Base of a maglev vacuum pump, 500 a year. Datum: top face and axis; angles from above; diameters in mm.
- Casing: bore 195, outside 240; 8×M6 on 224 from 0°; four 8 mm pins on 222 from 67.5°, 20 deep. Crash torque 10.5 kN m.
- Drag stator: outside 185.9; 8×M6 on 166 from 0°; exhausts at 142 to 152.
- Rotor: skirt 128 to 140 across turns level with the top face and can sink 0.2.
- Column: spigot 95.9; 6×M5 on 108 from 15°. Magnets below, 90 across, reach 65 down, cables beside them.
- Outlet: 22.5°, 40 down, bore 31, flange 56, 4×M4 on 48.
- Purge: −152°, 31 down, bore 8, flange 50, 3×M4 on 42.
- Receptacles, 40 down: −82.5°, body 20.9, 4×M3 on 32.5; −52.5°, body 30.5, 4×M3 on 41.6.
- Bottom cover: spigot 109.8; 6×M5 on 134 from 52.5°.
- Legs: 4×M10 on 200 from −22.5°.
- A 10 mm water pipe underneath removes 400 W. Its clips: 3×M4 on 190, at 112.5°, −157.5° and −67.5°. Its saddles: 2×M4, 98 out along the outlet's axis and 42 to either side.
- Vacuum, chlorine.

The base must seal, locate and cool at once, so it is one turned billet of 6061-T6, milled afterwards and nickel-plated against chlorine. It conducts heat well and has no casting pores.

It is 68 mm high, which houses the magnets' 65. From 23 mm down their room is 110 across, leaving 10 mm all round for cables; the edge they pass is chamfered 1.5. The inner mouths of the receptacles' bores, which they also pass, could cut the insulation if left sharp. They are rounded by 1 mm before plating; the 2.3 mm of metal between the two mouths allows no more. The larger bore's top lies 24.5 down, so the room's ceiling clears the rounding by 0.5 mm; a ceiling at 26 would be cut 1.5 mm deep, with sharp edges beside the cables.

One ridge, 4 mm high, centres the drag stator inside and the casing outside. Exhaust gathers in a ring channel, 120 to 154 across and 22 deep, which drops to 40 at the outlet. That leaves 2.5 mm over the larger receptacle's bore.

Four flats give the ports plane faces for O-rings. The pins press into 7.97 mm holes. The water pipe lies in a groove 3 mm deep that loops at radius 80, outside the bottom cover's screws.

The model, in build123d:

```python
"""Base."""

from math import cos, radians, sin
from build123d import *

class Ring:
    """A circle of holes."""
    def __init__(self, radius, count, start):
        self.radius, self.count, self.start = radius, count, start


class Port:
    def __init__(self, azimuth, flat, z, bore, seal, screws, thread):
        self.azimuth, self.flat, self.z, self.bore = azimuth, flat, z, bore
        self.seal, self.screws, self.thread = seal, screws, thread


UP, DOWN = (Align.CENTER, Align.CENTER, Align.MIN), (Align.CENTER, Align.CENTER, Align.MAX)
EDGE = 0.5
SLIP = 0.04
PITCH = {3: 0.5, 4: 0.7, 5: 0.8, 6: 1, 8: 1.25, 10: 1.5}
TAP_DRILL = {3: 2.5, 4: 3.3, 5: 4.2, 6: 5, 8: 6.8, 10: 8.5}
TAP_DEPTH = {3: 7, 4: 10, 5: 12, 6: 14, 8: 14, 10: 21}
GLAND = {1.5: (2.1, 1.15), 2: (2.7, 1.5), 3: (4, 2.3), 4: (5, 3)}  # O-ring cord: width and depth of its groove
CASING_SEAL = (200, 3)
LEGS = Ring(100, 4, -22.5)
BASE_R, BASE_H = 120, 68
RIDGE_R, RIDGE_H = 93, 4  # centres the drag stator inside and the casing outside
CHANNEL_R0, CHANNEL_R1, CHANNEL_Z, SUMP_ARC, SUMP_W = 60, 77, -22, 24, 16  # exhaust ring and its drop to the outlet
SEAT_R, ROOM_R, ROOM_Z = 48, 55, -23  # column seat and wiring room, whose ceiling clears the receptacles' rounded mouths
OUTLET = Port(22.5, 115, -40, 31, (34, 2), Ring(24, 4, 45), 4)
PURGE = Port(-152, 116, -31, 8, (18, 2), Ring(21, 3, -90), 4)
POWER = Port(-82.5, 117, -40, 21.5, (22, 1.5), Ring(16.25, 4, 45), 3)
SIGNAL = Port(-52.5, 117, -40, 31, (31, 1.5), Ring(20.8, 4, 45), 3)
PORT_ENDS = {OUTLET: CHANNEL_R0 + 2, PURGE: SEAT_R + 2, POWER: SEAT_R + 2, SIGNAL: SEAT_R + 2}
BOTTOM_SCREWS = Ring(67, 6, OUTLET.azimuth + 30)
PIPE_D, PIPE_WALL, PIPE_SUNK, PIPE_Y, PIPE_END = 10, 1.5, 3, 53, 125
LOOP_R, LOOP_BEND_R, LOOP_ANGLE = 80, 20, 35
LOOP_SLANT = ((LOOP_R + LOOP_BEND_R) * cos(radians(LOOP_ANGLE)) - LOOP_BEND_R - PIPE_Y) / sin(radians(LOOP_ANGLE))
LOOP_LEAD = PIPE_END - (LOOP_R + LOOP_BEND_R) * sin(radians(LOOP_ANGLE)) - LOOP_SLANT * cos(radians(LOOP_ANGLE))
CLIP_REACH = 15
SADDLE_X = 98
SADDLE_REACH = 11
CASING_BORE = 97.5
CASING_SCREWS = Ring(112, 8, 0)
PIN_D = 8
SHEAR_PINS = Ring(111, 4, 67.5)
PIN_SEAT = 7.97
PIN_DEPTH = 21
DRAG_SCREWS = Ring(83, 8, 0)
COLUMN_SCREWS = Ring(54, 6, 15)
WIRE_EDGE = 1.5
MOUTH_EDGE = 1  # rounding of the receptacles' inner mouths, which the cables pass


def around(ring, z=0):
    return [Rot(0, 0, ring.start + 360 / ring.count * i) * Pos(ring.radius, 0, z) for i in range(ring.count)]


def under(ring, z=0):
    return [place * Rot(180, 0, 0) for place in around(ring, z)]


def on_flat(port):
    """A port's place on the base: z points outward, y up."""
    return Rot(0, 0, port.azimuth) * Pos(port.flat, 0, port.z) * Plane.YZ.location


def mouth(edges, port):
    """Those of the edges where a port's bore opens into the wiring room."""
    centre = (on_flat(port) * Pos(0, 0, ROOM_R - port.flat)).position
    return [edge for edge in edges if (edge @ 0.5 - centre).length < port.bore / 2 + 0.5]


def by_pipe(places):
    """Screws beside the cooling pipe: x points at the pipe."""
    return [Rot(0, 0, OUTLET.azimuth) * Pos(0, 0, -BASE_H) * place * Rot(180, 0, 0) for place in places]


CLIPS = by_pipe(place * Rot(0, 0, 180) for place in around(Ring(LOOP_R + CLIP_REACH, 4, 0))[1:])
SADDLES = by_pipe(Pos(SADDLE_X, side * (PIPE_Y - SADDLE_REACH)) * Rot(0, 0, side * 90) for side in (-1, 1))


def section(*corners):
    """Half section of a turned piece. A corner is (r, z), or (r, z, chamfer or fillet, size)."""
    with BuildSketch(Plane.XZ) as sketch:
        Polygon(*[corner[:2] for corner in corners], align=None)
        for r, z, blend, size in (corner for corner in corners if len(corner) > 2):
            blend(sketch.vertices().sort_by_distance((r, z))[0], size)
    return sketch.sketch


def band(r0, r1, z0, z1):
    return section((r0, z0), (r1, z0), (r1, z1), (r0, z1))


def drill(places, d, depth):
    with Locations(*places):
        Cylinder(d / 2, depth, align=DOWN, mode=Mode.SUBTRACT)


def tap(places, size):
    drill(places, size, TAP_DEPTH[size])
    drill(places, TAP_DRILL[size], TAP_DEPTH[size] + 3 * PITCH[size])


def gland(place, seal):
    """Cuts the face groove of an O-ring."""
    width, depth = GLAND[seal[1]]
    with BuildSketch(place) as groove:
        Circle((sum(seal) + width) / 2)
        Circle((sum(seal) - width) / 2, mode=Mode.SUBTRACT)
    extrude(groove.sketch, -depth, mode=Mode.SUBTRACT)


def pipe_path():
    with BuildLine() as path:
        leg = Line((PIPE_END, -PIPE_Y), (PIPE_END - LOOP_LEAD, -PIPE_Y))
        for radius, angle, run in ((LOOP_BEND_R, LOOP_ANGLE, LOOP_SLANT), (LOOP_R, -180 - 2 * LOOP_ANGLE, LOOP_SLANT), (LOOP_BEND_R, LOOP_ANGLE, LOOP_LEAD)):
            bend = JernArc(leg @ 1, leg % 1, radius, angle)
            leg = Line(bend @ 1, bend @ 1 + (bend % 1) * run)
    return path.wire()


def make_cooling_pipe(hollow=True):
    with BuildPart() as pipe:
        with BuildSketch(Plane((PIPE_END, -PIPE_Y, 0), x_dir=(0, 0, -1), z_dir=(1, 0, 0))):
            Circle(PIPE_D / 2)
            if hollow:
                Circle(PIPE_D / 2 - PIPE_WALL, mode=Mode.SUBTRACT)
        sweep(path=pipe_path())
    return pipe.part


PIPE_PLACE = Rot(0, 0, OUTLET.azimuth) * Pos(0, 0, PIPE_SUNK - BASE_H - PIPE_D / 2)


def base_section():
    return section((ROOM_R, -BASE_H, chamfer, EDGE), (BASE_R, -BASE_H, chamfer, EDGE), (BASE_R, 0, chamfer, EDGE), (CASING_BORE - SLIP, 0),
                   (CASING_BORE - SLIP, RIDGE_H, chamfer, EDGE), (RIDGE_R, RIDGE_H, chamfer, EDGE), (RIDGE_R, 0), (SEAT_R, 0, chamfer, EDGE),
                   (SEAT_R, ROOM_Z, chamfer, WIRE_EDGE), (ROOM_R, ROOM_Z))


with BuildPart() as base:
    revolve(base_section())
    revolve(band(CHANNEL_R0, CHANNEL_R1, CHANNEL_Z, 0), mode=Mode.SUBTRACT)
    with BuildSketch(Plane.XY.offset(OUTLET.z)):
        with BuildLine(mode=Mode.PRIVATE) as sump:
            CenterArc((0, 0), (CHANNEL_R0 + CHANNEL_R1) / 2, OUTLET.azimuth - SUMP_ARC / 2, SUMP_ARC)
        SlotArc(sump.edge(), SUMP_W)
    extrude(amount=-OUTLET.z, dir=(0, 0, 1), mode=Mode.SUBTRACT)
    gland(Pos(), CASING_SEAL)
    add(PIPE_PLACE * make_cooling_pipe(hollow=False), mode=Mode.SUBTRACT)
    for port, end in PORT_ENDS.items():
        face = on_flat(port)
        with Locations(face):
            Box(BASE_R, 2 * BASE_H, BASE_R - port.flat + 1, align=UP, mode=Mode.SUBTRACT)
        drill([face], port.bore, port.flat - end)
        gland(face, port.seal)
        tap([face * place for place in around(port.screws)], port.thread)
    fillet([edge for port in (POWER, SIGNAL) for edge in mouth(base.edges(), port)], MOUTH_EDGE)
    tap(around(CASING_SCREWS) + around(DRAG_SCREWS), 6)
    tap(around(COLUMN_SCREWS) + under(BOTTOM_SCREWS, -BASE_H), 5)
    tap(under(LEGS, -BASE_H), 10)
    drill(around(SHEAR_PINS), PIN_SEAT, PIN_DEPTH)
    drill(around(SHEAR_PINS), PIN_D - 0.2, PIN_DEPTH + 2)
    tap(CLIPS + SADDLES, 4)

result = base.part
```
